In an outdoor switch, a hand-driven crank moves a lever 815 mm away through a link with a fork at one end and a ball joint at the other. This part is the straight member between the two.

Positions are measured from the fork's pivot:

- The fork ends in a cross plate from 110 to 118 mm, with a Ø16.25 hole on the link's axis. The joint is permanent.
- The ball's centre lies at 815. Its housing has a female M16 right-hand thread, 28 deep, that opens at 751.
- An M16 lock nut, 14.8 high, sits against that housing.
- The link's length must adjust by 5 mm either way, with at least 14 mm of full thread engaged.
- Load: 810 N, push and pull.
- Exposed to rain and frost.
- Annual need: 300.

Pushing is the harder case, as a slim rod may buckle. A solid Ø16 bar over the full 815 mm between pivots holds π² × 210,000 × 3,217 / 815² = 10 kN. Even if it were only as thick as the thread's core it would hold 5 kN, six times the load. So plain Ø16 bright bar is enough, and M16 can be cut straight onto it without a separate stud.

The bar is sawn to 663 mm. One end passes through the fork's plate and is welded there; S235 suits that. The other enters the ball's housing by 22 mm. Screwed out by 5 mm it still holds 15 of full thread, less the chamfer; screwed in by 5 it stops 1 short of the bottom.

The thread is 80 mm long, which leaves over 40 mm behind the lock nut for slackening it. Both ends have 1.5 mm chamfers. The rod is galvanised with its fork, and the thread is plated so that it still turns.

CAD program (OpenSCAD, mm):

```openscad
// Earthing rod. z = 0 is the end welded into the fork, 110 mm from the fork's pivot; z runs toward the ball.
// The M16 thread, not drawn, is cut on the upper 80 mm.

$fn = 96;

POST_X = 325;
THREAD_EDGE = 1.5;
ROD_D = 16;
PHASE_PIN_SEAT = 2;
EARTH_X = 505;
EARTH_Z = 1585;
EARTH_CRANK = 87;
EARTH_CRANK_ANGLE = 127;
EARTH_CRANK_Z = 1586;
EARTH_CRANK_T = 6;
EARTH_LEVER = 97;
EARTH_LEVER_ANGLE = 135;
KNUCKLE = [26, 40, 26];
EARTH_FORK_L = 110;
ROD_END_L = 64;

KNUCKLE_X = -POST_X + EARTH_CRANK * cos(EARTH_CRANK_ANGLE);
KNUCKLE_Z = EARTH_CRANK_Z + EARTH_CRANK_T + PHASE_PIN_SEAT + KNUCKLE[2] / 2;
BALL_X = EARTH_X + EARTH_LEVER * cos(EARTH_LEVER_ANGLE);
BALL_Z = EARTH_Z + EARTH_LEVER * sin(EARTH_LEVER_ANGLE);
EARTH_LINK_L = norm([BALL_X - KNUCKLE_X, BALL_Z - KNUCKLE_Z]);
EARTH_ROD_L = round(EARTH_LINK_L - EARTH_FORK_L - ROD_END_L + 22);

// A round rod standing on the floor, chamfered at both ends.
module rod(d, length, edge) {
    rotate_extrude()
        polygon([
            [0, 0],
            [d / 2 - edge, 0],
            [d / 2, edge],
            [d / 2, length - edge],
            [d / 2 - edge, length],
            [0, length]
        ]);
}

rod(ROD_D, EARTH_ROD_L, THREAD_EDGE);
```
